A drone's arm is held in a split clamp between two plates. This is the upper half. Datum: the clamp's middle on the tube's axis; x outward, z up.
- Carbon tube, 35 mm outside, running through along x.
- Upper plate at z 31, fixed by M4 screws from above at x ±25, y ±12.75.
- Lower half: M4 threads at x ±25, y ±23.5. These bolts must be reached by a key from above, with the plate on. The closed halves stay 0.4 mm apart.
- An M3 screw from above at x −25, y 0 enters the tube and sets its angle.
- Worst load: 129 N upward on the arm, 780 mm outward of the datum.
- Length along the tube: 65 mm at most.
- 400 a year.

The arm tries to lever itself out, so I grip it at two lands, each 10 mm long, near the ends of a 60 mm block. Their middles are 50 mm apart, and the outer one sees 129 × 805 / 50 = 2.1 kN. That is about 6 MPa on the tube and 1 kN for each of the two bolts beside it.

The block is milled from 7075. A window of 40 × 32 mm between the lands takes out idle metal and leaves 2.5 mm side walls, which end 4 mm below the plate. Its 8.2 mm corners suit a long cutter. Low ears, 8 mm high and 56 mm wide overall, carry the clamp bolts outside the feet, so that a key comes straight down on them. The feet are tapped 10 mm deep. A channel in the top, down to z 21.5, seats the angle screw, whose thread is in the cap.

CAD program (build123d, mm):

```python
"""Root cap."""

from build123d import *

CLEAR = {2.5: 2.9, 3: 3.4, 4: 4.5, 5: 5.5}  # clearance holes
ARM_TUBE = (35, 31)
BAY_H = 62
ROOT_L = 60
ROOT_LAND = 10
ROOT_W = 56
ROOT_EAR = 8
ROOT_BOLT_Y = 23.5
ROOT_FEET_W, ROOT_FOOT_Y, ROOT_TAP, ROOT_RELIEF = 37, 12.75, 10, 4
ROOT_WINDOW, ROOT_WINDOW_CORNER, ROOT_ARCH_W, ROOT_ARCH_Z = (ROOT_L - 2 * ROOT_LAND, 32), 8.2, 16.5, 21.5
ROOT_BOLTS, ROOT_FEET = ([(end * (ROOT_L - ROOT_LAND) / 2, side * y) for end in (-1, 1) for side in (-1, 1)] for y in (ROOT_BOLT_Y, ROOT_FOOT_Y))
CLAMP_GAP = 0.4  # between the halves of a split clamp
ROOT_CLOCK_X = (ROOT_LAND - ROOT_L) / 2
BOTTOM = (Align.CENTER, Align.CENTER, Align.MIN)
TOP = (Align.CENTER, Align.CENTER, Align.MAX)


def root_clamp(ear_hole):
    """One half, with ears for four bolts and four tapped feet for a plate; x runs along the tube, z away from the split."""
    with BuildPart() as clamp:
        with Locations((0, 0, CLAMP_GAP / 2)):
            Box(ROOT_L, ROOT_W, ROOT_EAR - CLAMP_GAP / 2, align=BOTTOM)
            Box(ROOT_L, ROOT_FEET_W, (BAY_H - CLAMP_GAP) / 2, align=BOTTOM)
        Cylinder(ARM_TUBE[0] / 2, ROOT_L, rotation=(0, 90, 0), mode=Mode.SUBTRACT)
        with BuildSketch():
            RectangleRounded(*ROOT_WINDOW, ROOT_WINDOW_CORNER)
        extrude(amount=BAY_H / 2, mode=Mode.SUBTRACT)
        with Locations((0, 0, BAY_H / 2)):  # a channel for the angle screw, and side walls that end short of the plate
            Box(ROOT_L, ROOT_ARCH_W, BAY_H / 2 - ROOT_ARCH_Z, align=TOP, mode=Mode.SUBTRACT)
            Box(ROOT_WINDOW[0], ROOT_W, ROOT_RELIEF, align=TOP, mode=Mode.SUBTRACT)
        with Locations(*[(x, y, ROOT_EAR) for x, y in ROOT_BOLTS]):
            Hole(ear_hole / 2)
        with Locations(*[(x, y, BAY_H / 2) for x, y in ROOT_FEET]):
            Cylinder(4 / 2, ROOT_TAP, align=TOP, mode=Mode.SUBTRACT)
    return clamp.part


with BuildPart() as cap:
    add(root_clamp(CLEAR[4]))
    with Locations((ROOT_CLOCK_X, 0, ROOT_ARCH_Z)):
        Hole(3 / 2)

result = cap.part
```
